Three nested coil springs push against this part, and a rod pulls it down against them with up to 19.3 kN. It slides 304 mm in a tube of 258.4 bore. One per robot, 600 a year.

Datum z = 0: the top end of the outer spring, upward positive, with the part at the top of its travel.
- Springs, as outside diameter / wire / top end: 252 / 23 / 0; 194 / 18 / -14; 150 / 14 / -24. Each must stay centred.
- The rod comes from below. Its 35 shaft ends in a shoulder at -32, with an M30 thread above. The nut is 46 across flats and 30 high, and the rod stands 4 above it.
- The tube's lid is at 30, and inside a 197 circle at 44. There two M12 screw heads, 18 across and 22 either side of the axis, hang down to 32.
- A guide strip 9.7 wide and 1.5 thick is bought.

Air must pass freely from one side to the other.

All seats are round and share one axis, so the part is turned from C45 and blackened.

Below, it steps down at 203, 155 and 119, each 3 mm less than its spring's inside. The steps are 14, 10 and 8 high, more than half of each wire, so a coil can't ride over its step.

The nut sits in a well of 100, on a floor at z = -8. On the top face at 20 it would put the rod's end at 54 and hit the lid's screw heads at 32; now it ends at 26, 6 below them. The floor is 24 thick, and round the nut it shears at 19,300 / (π x 46 x 24) = 5.6 MPa.

The rim is 257 across and 20 high. A groove of 255.3 holds the strip at 258.3, so steel never touches the tube. Four 10 mm holes through the floor pass the air.

The model, in build123d:

```python
"""Balancer piston."""

import math
from types import SimpleNamespace as Sizes
from build123d import *

SHOULDER_HEIGHT = 1620
FLANGE_DROP = 160
PEDESTAL_YAW = 37
LEAD_IN = 1
PRESS, JOURNAL_PRESS, TURNED_PRESS, JOURNAL_SLIP, SLIP, SPIGOT_PLAY = 0.05, 0.025, 0.08, 0.02, 0.04, 0.2  # on the shaft's diameter
SEAT_PRESS = 0.04  # P7 for a bearing that stands on a shoulder; a cup that a shim sets slides in H7
SHIM = 0.5


def polar(radius, angle, centre=(0, 0)):
    return (centre[0] + radius * math.cos(math.radians(angle)), centre[1] + radius * math.sin(math.radians(angle)))


def ring(count, size, circle, start=0, thread=0):
    """A ring of screws: how many, their size, the pitch circle, the first one's angle, and how deep they are tapped."""
    return Sizes(count=count, size=size, circle=circle, start=start, thread=thread)


def spots(bolts, centre=(0, 0)):
    return [polar(bolts.circle / 2, bolts.start + 360 * k / bolts.count, centre) for k in range(bolts.count)]


def root(diameter, z, radius):
    """In a turned profile: a filleted inside corner."""
    return (diameter, z, radius, "fillet")


MAIN_MOTOR = Sizes(square=174, flange=18, length=255, cap=55, pilot=114.3, shaft=35, shaft_length=79, key=(10, 3), draw=10,
                   rotor=104, stack=(45, 190), bolts=ring(4, 12, 200, 45, 22), socket=40)
WRIST_MOTOR = Sizes(square=130, flange=12, length=140, cap=42, pilot=110, shaft=24, shaft_length=50, key=(8, 3), draw=8,
                    rotor=74, stack=(32, 96), bolts=ring(4, 8, 145, 45, 17), socket=17)
WAIST = Sizes(carrier=330, bore=104, pilot=380, flange=440, flange_from=19, flange_to=79, sunk=13, top=96, sleeve=150, sleeve_top=116, spigot=114, ratio=51,
              case_bolts=ring(16, 12, 412, 11.25, 21), output_bolts=ring(12, 16, 280, 15, 30), gear_bolts=ring(6, 8, 133, 0, 18),
              module=2.5, pinion=42, wheel=114, width=28, recess=15, motor=MAIN_MOTOR, motor_angle=78, tube=100, tube_seat=104, tube_bore=90, seal=125, face_seals=(245,), cranks=ring(3, 12, 200), outlet=200)
HAND = Sizes(carrier=174, bore=63, pilot=192, flange=228, flange_from=7, flange_to=45, sunk=11, top=60, sleeve=100, sleeve_top=73, spigot=72, ratio=36,
             case_bolts=ring(12, 8, 210, 0, 15), output_bolts=ring(12, 8, 154, 15, 20), gear_bolts=ring(6, 6, 88, 0, 14),
             module=2, pinion=52, wheel=90, width=18, recess=12, motor=WRIST_MOTOR, motor_angle=75, tube=60, tube_seat=62, tube_bore=50, face_seals=(100,), cranks=ring(3, 12, 126), outlet=87)
for stage in (WAIST, HAND):
    stage.motor_at = polar(stage.module * (stage.pinion + stage.wheel) / 2, stage.motor_angle)
    stage.pinion_length = stage.recess + stage.motor.shaft_length - 8
    stage.motor_face = stage.sleeve_top + stage.recess + stage.motor.shaft_length
PILOT_DEPTH = 6  # recess that takes a reducer's carrier
LINK_PIVOT = Sizes(shaft=40, outer=68, width=19, land=50, seal=8, seal_seat=65, step=0, tongue=35, ear_in=39, bearing=57, ear=86, cap=98, cap_thick=9, bolts=ring(4, 5, 83, 45, 11))
WRIST_PIVOT = Sizes(shaft=70, outer=100, width=20, land=80, seal=8, seal_seat=95, step=45, tongue=120, ear_in=125, bearing=172, ear=205, cap=145, cap_thick=12, bolts=ring(6, 6, 124, 0, 14), bore=50)
ELBOW_PIVOT = Sizes(shaft=90, outer=125, width=23, land=100, seal=12, seal_seat=120, step=45, tongue=85, ear_in=90, bearing=130, ear=166, cap=170, cap_thick=12, bolts=ring(6, 6, 148, 0, 14), bore=66)
for pivot in (LINK_PIVOT, WRIST_PIVOT, ELBOW_PIVOT):
    pivot.near_seat, pivot.far_seat, pivot.seal_floor = pivot.shaft + 2, pivot.shaft + 4, pivot.bearing - 4 - pivot.seal
ELBOW_SEAL = 115
ELBOW_THREAD = 85
ELBOW_THREAD_LENGTH = 21
ELBOW_SEAT = ELBOW_PIVOT.outer - SEAT_PRESS
ROD_PIVOT = Sizes(shaft=30, outer=55, width=17, land=38, seal=7, seal_seat=50, ear_in=3, bearing=13, ear=59, cap=84, cap_thick=8, bolts=ring(4, 5, 70, 45, 12),
                  flange=62, pilot=8, relief=12, stud=24, stud_end=43, thread=25, nut=(38, 7), eye=46)
for pivot, rows in ((LINK_PIVOT, 1), (WRIST_PIVOT, 1), (ELBOW_PIVOT, 1), (ROD_PIVOT, 2)):
    pivot.cup = pivot.bearing + rows * pivot.width
    pivot.cap_bore = round(pivot.outer - 0.29 * (pivot.outer - pivot.shaft))
ROD_MIDDLE = ROD_PIVOT.bearing + ROD_PIVOT.width
BALANCER_SIDE = -306
CAN = 270
CAN_FOOT = -852
BALANCER_EYE = 200
EYE_HALF = 22
BALANCER_FACE = -282
ANCHOR = Sizes(seat=50, deep=64, end=66, collar=64, collar_thick=9, neck=36, boss=90, keeper=12, keeper_thread=24)
CAN_BORE = 258.4
LID = Sizes(rim=8, plate=20, screws=21, spigot=34, bush=39, vent=(32, 0))
SPRINGS = {"Outer": Sizes(wire=23, outer=252, coils=11.25, hand="right", foot=0, top=0),
           "Inner": Sizes(wire=18, outer=194, coils=15, hand="left", foot=LID.spigot - LID.plate, top=14),
           "Core": Sizes(wire=14, outer=150, coils=19.5, hand="right", foot=LID.spigot - LID.plate, top=24)}
SPRING_FITTED = 662
SPRING_FOOT = CAN_FOOT + LID.spigot
SPRING_PLAY = 3
for spring in SPRINGS.values():
    spring.fitted, spring.spigot = SPRING_FITTED + spring.foot - spring.top, spring.outer - 2 * spring.wire - SPRING_PLAY
SPRING_GUIDE = Sizes(outer=118, bore=90, length=300, bolts=ring(3, 6, 104, 60, 24))  # it centres the slender core spring and keeps it from buckling
PISTON = Sizes(outer=257, thick=20, spigot_high=32, well=100, nut=-8, groove=255.3, band=(5, 15), vents=ring(4, 10, 76), level=SPRING_FOOT + SPRING_FITTED)
PULL_ROD = Sizes(shaft=35, thread=30, top=PISTON.level + PISTON.nut + 34, neck=PISTON.level - PISTON.spigot_high, shoulder=CAN_FOOT + 3, end=-912)
ROD_END = Sizes(ball=40.7, wide=22, eye=73, thick=19, shank=37, length=110, flats=41)  # ISO 12240-4 series E, size 30
EYE_BEARING = Sizes(shaft=ELBOW_PIVOT.shaft, outer=ELBOW_PIVOT.outer, width=18)
FLOOR_THICK = 25
PEDESTAL_HEIGHT = 1110
BASE_FLOOR = 36
RAIL = Sizes(radius=278, angle=90 - PEDESTAL_YAW, length=510, wide=110, high=40, travel=62, play=1, corner=11, screw=12, thread=26, sunk=13, screws=[(x, y) for x in (-200, -60, 60, 200) for y in (-42, 42)])
STOP_PIN = Sizes(shaft=40, high=75, length=100, wide=42, body=42, foot=56, foot_thick=11)
CRUSH_CUP = Sizes(outer=35, bore=28, length=115, base=10, level=23, screw=8, mouth=RAIL.travel + STOP_PIN.length / 2)
WAIST_HEIGHT = FLOOR_THICK + PEDESTAL_HEIGHT + BASE_FLOOR  # output face of the J1 reducer
WAIST_LEVEL = WAIST_HEIGHT - SHOULDER_HEIGHT
DOME_TOP = -275
PLATE_BEARING = ELBOW_PIVOT.bearing + ELBOW_PIVOT.width + ELBOW_PIVOT.bearing - ELBOW_PIVOT.tongue
PLATE_RIB = 10
PLATE_CUPS = (PLATE_BEARING + ELBOW_PIVOT.width, PLATE_BEARING + ELBOW_PIVOT.width + PLATE_RIB)
PLATE_NUT = PLATE_CUPS[1] + ELBOW_PIVOT.width
LEVER_FACE = 136
FRONT_HOST = LEVER_FACE + 2 * ROD_MIDDLE
PLATE_PIN = Sizes(seat=45, face=250)
FLANGE_THICK, FLANGE = 23, 190
WRIST_TOP = -24
TOOL_RECESS = 80
ADAPTER = 160
ADAPTER_HIGH = 145


def near(x, y, z):
    """A face that looks along +Z."""
    return Plane((x, y, z), (1, 0, 0), (0, 0, 1))


def revolved(profile):
    """A solid of revolution about Z from (diameter, z), (diameter, z, chamfer) and filleted corners."""
    with BuildPart() as body:
        with BuildSketch(Plane.XZ) as section:
            with BuildLine():
                Polyline(*chamfered([p[:2] if len(p) > 3 else p for p in profile]), close=True)
            make_face()
            for diameter, z, radius, _ in (p for p in profile if len(p) > 3):
                fillet(section.vertices().sort_by_distance((diameter / 2, z, 0))[0], radius)
        revolve(axis=Axis.Z)
    return body.part


def chamfered(profile):
    """The (radius, z) points of a turned profile."""
    corners, points = [Vector(p[0] / 2, p[1]) for p in profile], []
    for k, corner in enumerate(corners):
        sides = (corners[k - 1], corners[(k + 1) % len(corners)])
        points += [corner + (side - corner).normalized() * profile[k][2] for side in sides] if len(profile[k]) > 2 else [corner]
    return [(p.X, p.Y) for p in points]


def rod(plane, diameter, z0, z1):
    return Solid.make_cylinder(diameter / 2, z1 - z0, plane.offset(z0))


def cut(*tools):
    add(list(tools), mode=Mode.SUBTRACT)


def drilled(plane, points, diameter, depth, over=0):
    cut(*(plane.location * Pos(*p) * rod(Plane.XY, diameter, -depth, over) for p in points))


def sleeve(inside, outside, z0, z1, chamfer=0.5):
    return [(inside, z0, chamfer), (outside, z0, chamfer), (outside, z1, chamfer), (inside, z1, chamfer)]


def spacer_profile(pivot):
    return sleeve(pivot.shaft + 0.1, pivot.land, 0, pivot.bearing - pivot.tongue)


def cap_profile(pivot, recess=None):
    """A cap stands on its shim at z = 0, and its spigot reaches down to the bearing's cup. Without a recess it is an open ring."""
    inside, spigot, top, reach = pivot.cap_bore, pivot.outer - SPIGOT_PLAY, pivot.cap_thick, pivot.ear + SHIM - pivot.cup
    edge = [(inside, -reach, 0.5), (spigot, -reach, 0.8), (spigot, 0), (pivot.cap, 0, 0.5), (pivot.cap, top, 1.5)]
    return edge + ([(inside, top, 0.5)] if recess is None else [(0, top), (0, recess), (inside, recess)])


def shaft_seats(pivot, end):
    """The outside of a pivot's shaft between its journals' ends: the collar, which is the far seal's land, and the two seats in the tongue."""
    journal, far_seat, near_seat = pivot.shaft + JOURNAL_PRESS, pivot.far_seat + PRESS, pivot.near_seat + PRESS
    return [(journal, -end[0], *end[1:]), (journal, -pivot.bearing), (pivot.land, -pivot.bearing, 1), (pivot.land, -pivot.tongue), (far_seat, -pivot.tongue), (far_seat, -pivot.step, 0.4),
            (near_seat, -pivot.step), (near_seat, pivot.tongue - 1, 0.4), (journal, pivot.tongue - 1), (journal, *end)]


def lid_profile(hole):
    """An end of the balancer; its outer face lies at z = 0."""
    spigot, recess, lead = CAN_BORE - SPIGOT_PLAY, SPRINGS["Inner"].outer + SPRING_PLAY, (0.8,) if hole else ()
    return [(hole, 0, *lead), (CAN, 0, 4), (CAN, LID.rim), (spigot, LID.rim), (spigot, LID.spigot, 1), (recess, LID.spigot, 1), (recess, LID.plate), (hole, LID.plate)]


def tube_profile(stage, seat_length, length):
    """Only the foot is a press fit; the seal's land passes that bore without touching."""
    seat, collar = stage.tube_seat + TURNED_PRESS, stage.tube_seat + 6
    return [(stage.tube_bore, -3, 1.5), (collar, -3, 0.5), (collar, 0), (seat, 0), (seat, seat_length, 0.4), (stage.tube, seat_length), (stage.tube, length, 1.5), (stage.tube_bore, length, 1.5)]


ELBOW_SHAFT_FROM, ELBOW_SHAFT_TO, ELBOW_SLIDE = BALANCER_SIDE - EYE_BEARING.width / 2 + 4, PLATE_NUT - 4, ELBOW_PIVOT.shaft - JOURNAL_SLIP
ELBOW_ENDS = (ELBOW_SHAFT_FROM - ELBOW_THREAD_LENGTH, ELBOW_SHAFT_TO + ELBOW_THREAD_LENGTH)
ROD_NUT_SEAT, ANCHOR_NUT_SEAT = ROD_PIVOT.bearing + 2 * ROD_PIVOT.width, BALANCER_FACE - BALANCER_SIDE + ROD_END.wide / 2
LINK_PIN_END, WRIST_SHAFT_END = LINK_PIVOT.cup + 2, WRIST_PIVOT.cup + 2
SPRING_STEPS = [corner for spring, low in zip(SPRINGS.values(), (SPRINGS["Inner"].top, SPRINGS["Core"].top, PISTON.spigot_high)) for corner in ((spring.spigot, -spring.top), (spring.spigot, -low, 1))]
PLATE_PIN_HEAD = FRONT_HOST - PLATE_PIN.face


def pin_journal(shoulder, nut):
    """The journal of a rod pin or the anchor pin, and the thread of its nut."""
    journal = ROD_PIVOT.shaft + 0.01
    return [root(journal, shoulder, 0.8), (journal, nut - 3, 0.8), (ROD_PIVOT.thread, nut - 3), (ROD_PIVOT.thread, nut + 9, 1), (0, nut + 9)]


PROFILES = {
    "link pin": [(0, -LINK_PIN_END), *shaft_seats(LINK_PIVOT, (LINK_PIN_END, 1.5)), (0, LINK_PIN_END)],
    "wrist shaft": [(WRIST_PIVOT.bore, -WRIST_SHAFT_END, 1.5), *shaft_seats(WRIST_PIVOT, (WRIST_SHAFT_END, 1.5)), (WRIST_PIVOT.bore, WRIST_SHAFT_END, 1.5)],
    "elbow shaft": [(ELBOW_PIVOT.bore, ELBOW_ENDS[0], 1.5), (ELBOW_THREAD, ELBOW_ENDS[0], 1.5), (ELBOW_THREAD, ELBOW_SHAFT_FROM), (ELBOW_SLIDE, ELBOW_SHAFT_FROM, 1), (ELBOW_SLIDE, -ELBOW_PIVOT.cup),
                    *shaft_seats(ELBOW_PIVOT, (ELBOW_PIVOT.cup,)), (ELBOW_SLIDE, ELBOW_PIVOT.cup), (ELBOW_SLIDE, ELBOW_SHAFT_TO, 1), (ELBOW_THREAD, ELBOW_SHAFT_TO),
                    (ELBOW_THREAD, ELBOW_ENDS[1], 1.5), (ELBOW_PIVOT.bore, ELBOW_ENDS[1], 1.5)],
    "rod pin": [(0, -ROD_PIVOT.stud_end), (ROD_PIVOT.stud, -ROD_PIVOT.stud_end, 1.5), (ROD_PIVOT.stud, -ROD_PIVOT.pilot), (ROD_PIVOT.flange - SLIP, -ROD_PIVOT.pilot, 0.8), (ROD_PIVOT.flange - SLIP, 0, 0.5),
                root(ROD_PIVOT.land, 0, 2), (ROD_PIVOT.land, ROD_PIVOT.bearing, 0.8), *pin_journal(ROD_PIVOT.bearing, ROD_NUT_SEAT)],
    "anchor pin": [(0, -ANCHOR.end), (ANCHOR.seat + TURNED_PRESS, -ANCHOR.end, 1.5), root(ANCHOR.seat + TURNED_PRESS, 0, 0.8), (ANCHOR.collar, 0, 0.5), (ANCHOR.collar, ANCHOR.collar_thick, 1),
                   root(ANCHOR.neck, ANCHOR.collar_thick, 2), (ANCHOR.neck, ANCHOR_NUT_SEAT - ROD_END.wide), *pin_journal(ANCHOR_NUT_SEAT - ROD_END.wide, ANCHOR_NUT_SEAT)],
    "plate pin": [(0, PLATE_PIN_HEAD - ROD_PIVOT.cap_thick), (ROD_PIVOT.cap, PLATE_PIN_HEAD - ROD_PIVOT.cap_thick, 1.5), (ROD_PIVOT.cap, PLATE_PIN_HEAD, 0.5), (PLATE_PIN.seat + PRESS, PLATE_PIN_HEAD),
                  (PLATE_PIN.seat + PRESS, 0, 1), root(ROD_PIVOT.land, 0, 2), (ROD_PIVOT.land, ROD_PIVOT.bearing, 0.8), *pin_journal(ROD_PIVOT.bearing, ROD_NUT_SEAT)],
    "crush cup": [(0, 0), (CRUSH_CUP.outer, 0, 1), (CRUSH_CUP.outer, CRUSH_CUP.length, 2), (CRUSH_CUP.bore, CRUSH_CUP.length), (CRUSH_CUP.bore, CRUSH_CUP.base), (0, CRUSH_CUP.base)],  # the chamfer starts the first fold
    "spring guide": [(SPRING_GUIDE.bore, 0, 0.5), (SPRING_GUIDE.outer, 0, 0.5), (SPRING_GUIDE.outer, SPRING_GUIDE.length, 10), (SPRING_GUIDE.bore, SPRING_GUIDE.length, 0.5)],
    "link spacer": spacer_profile(LINK_PIVOT),
    "wrist spacer": spacer_profile(WRIST_PIVOT),
    "elbow spacer": spacer_profile(ELBOW_PIVOT),
    "balancer spacer": sleeve(ELBOW_PIVOT.shaft + 0.1, ELBOW_PIVOT.land, 0, -BALANCER_SIDE - EYE_BEARING.width / 2 - ELBOW_PIVOT.cup),
    "balancer head": lid_profile(0),
    "balancer foot": lid_profile(LID.bush),
    "balancer eye": [(ELBOW_SEAL, -EYE_HALF, 1), (BALANCER_EYE, -EYE_HALF, 3), (BALANCER_EYE, EYE_HALF, 3), (ELBOW_SEAT, EYE_HALF, LEAD_IN),
                     (ELBOW_SEAT, -EYE_BEARING.width / 2), (ELBOW_SEAL, -EYE_BEARING.width / 2)],
    "balancer piston": [(PULL_ROD.thread + 0.1, -PISTON.spigot_high, 0.5), *SPRING_STEPS[::-1],
                        (PISTON.outer, 0, 0.5), (PISTON.outer, PISTON.thick, 1), (PISTON.well, PISTON.thick, 1), (PISTON.well, PISTON.nut), (PULL_ROD.thread + 0.1, PISTON.nut)],
    "pull rod": [(0, PULL_ROD.end), (PULL_ROD.thread, PULL_ROD.end, 1.5), (PULL_ROD.thread, PULL_ROD.shoulder), (PULL_ROD.shaft, PULL_ROD.shoulder, 1), (PULL_ROD.shaft, PULL_ROD.neck, 0.5),
                 (PULL_ROD.thread, PULL_ROD.neck), (PULL_ROD.thread, PULL_ROD.top, 1.5), (0, PULL_ROD.top)],
    "rod cap": cap_profile(ROD_PIVOT, 0),
    "link cap": cap_profile(LINK_PIVOT, -4),
    "wrist cap": cap_profile(WRIST_PIVOT, -4),
    "elbow seal ring": cap_profile(ELBOW_PIVOT),
    "waist tube": tube_profile(WAIST, 34, DOME_TOP - 2 - WAIST_LEVEL + BASE_FLOOR + PILOT_DEPTH),
    "hand tube": tube_profile(HAND, FLANGE_THICK - 11.5, WRIST_TOP + 3 + FLANGE_DROP - 11),
    "tool flange": [(HAND.tube_seat, 11, 0.5), (TOOL_RECESS, 11), (TOOL_RECESS, 0, 1), (FLANGE, 0, 1.5), (FLANGE, FLANGE_THICK + 4, 1), (HAND.carrier, FLANGE_THICK + 4, 0.8), (HAND.carrier, FLANGE_THICK), (HAND.tube_seat, FLANGE_THICK, 0.5)],
    "tool adapter": [(60, -ADAPTER_HIGH - 5, 1), (TOOL_RECESS - 0.4, -ADAPTER_HIGH - 5, 1), (TOOL_RECESS - 0.4, -ADAPTER_HIGH), (ADAPTER, -ADAPTER_HIGH, 1), (ADAPTER, 0, 1), (TOOL_RECESS - SLIP, 0), (TOOL_RECESS - SLIP, 6, 1), (60, 6, 1)],
}
for name, stage in (("waist", WAIST), ("hand", HAND)):
    tip, hub, nose, washer = stage.module * (stage.pinion + 2), stage.motor.shaft + 24, stage.motor.shaft + 9, stage.motor.shaft + 14  # the nose bears on the rotor's shoulder
    PROFILES[name + " pinion"] = [(washer, 0, 0.5), (tip, 0, 0.5), (tip, stage.width + 4, 0.5), (hub, stage.width + 4), (hub, stage.pinion_length - 1.5, 0.5),
                                  (nose, stage.pinion_length - 1.5), (nose, stage.pinion_length), (stage.motor.shaft, stage.pinion_length, 1), (stage.motor.shaft, stage.recess - 1), (washer, stage.recess - 1)]
    PROFILES[name + " wheel"] = sleeve(stage.spigot, stage.module * (stage.wheel + 2), 0, stage.width, 0.3)

with BuildPart() as piston:
    add(revolved(PROFILES["balancer piston"]))
    cut(revolved([(PISTON.groove, PISTON.band[0]), (CAN, PISTON.band[0]), (CAN, PISTON.band[1]), (PISTON.groove, PISTON.band[1])]))
    drilled(near(0, 0, PISTON.thick), spots(PISTON.vents), PISTON.vents.size, PISTON.thick + PISTON.spigot_high)

result = piston.part
```
